Two compression springs hold the levelled deck of a wafer prealigner down on its three balls. Each pulls through a rod that hangs from the deck into the base. Distances are downward from the face of the deck's boss.

- Deck: cast aluminium, threaded M4, 7.5 mm deep.
- Base: the rod passes a 6.5 mm hole from 95 to 100.5 mm, and levelling swings it there by up to 1.2 mm.
- Spring cap: a brass sleeve whose mouth is at 104.5 mm. It is threaded M4 for 11 mm, then bored 3.3 mm to a flat floor 13 mm from the mouth.
- The cap is tightened until its floor meets the rod's end. That end must lie at 117.5 mm, adjustable to within 0.1 mm, because it sets the spring's length.
- Pull: 112 N in service. In the crate, 4 kg x 147 m/s² = 590 N, shared by two rods: about 300 N.
- Cleanroom air; 120 a year.

This rod is a tie and also a length stop, so its lower end matters most. The cap's thread stops 2 mm short of its floor. A plain M4 end would jam there, so the last 3 mm are turned down to a 3 mm point, which enters the 3.3 mm bore and meets the floor squarely.

The rod is 123.5 mm long, turned from 4 mm bright bar in 303 stainless steel, which needs no plating in a cleanroom. Through the base's 6.5 mm hole it has 1.25 mm a side, against 1.2 mm of swing. A lean of 0.03° uses up the 0.05 mm that is left, so at the ends of levelling the rod may touch the hole. It then gives way lightly: 100 mm below the deck, it bends aside at 7 N per mm, against a pull of 112 N.

The upper thread is 16 mm long. Of this, 6 mm go into the deck, which leaves 1.5 mm of the hole's thread for setting the end to 117.5 mm, and a jam nut then locks it. The rod has no flats, so two more nuts, tightened against each other on the lower thread, turn it and hold it still while the jam nut is tightened. They come off before the rod goes into the base, because a nut 7 mm across flats does not pass the 6.5 mm hole. The lower thread is 13 mm long, and 10 mm of it sit in the cap.

The M4 thread is the weakest section: 300 N / 8.8 mm² = 34 MPa.

The part in CadQuery (millimetres):

```python
"""Spring rod. M4 at both ends: it hangs from the deck, and its dog point is the dead stop of a spring's cap.
Z runs down, and the face of the deck's boss is at z = -56."""

import cadquery as cq

SPRING_BOSS = -56
ROD_D = 4
ROD_TOP = SPRING_BOSS - 6
ROD_DOG_D = 3
ROD_DOG = 3
LIFT_OFF_STOP = 73  # the base's shoulder over each spring cap
LIFT_OFF = 1.5  # more than levelling takes up, so that no cap bears on the base while the deck is seated
SPRING_FOOT = LIFT_OFF_STOP + LIFT_OFF
SLEEVE_LONG = 26
SLEEVE_HOLE = 13
ROD_END = SPRING_FOOT - SLEEVE_LONG + SLEEVE_HOLE


r, dog, shoulder = ROD_D / 2, ROD_DOG_D / 2, ROD_END - ROD_DOG

result = (
    cq.Workplane("XZ")
    .polyline([
        (0, ROD_TOP),
        (r - 0.5, ROD_TOP),
        (r, ROD_TOP + 0.5),
        (r, shoulder),
        (dog, shoulder + r - dog),
        (dog, ROD_END - 0.2),
        (dog - 0.2, ROD_END),
        (0, ROD_END),
    ])
    .close()
    .revolve(360, (0, 0, 0), (0, 1, 0))
)
```
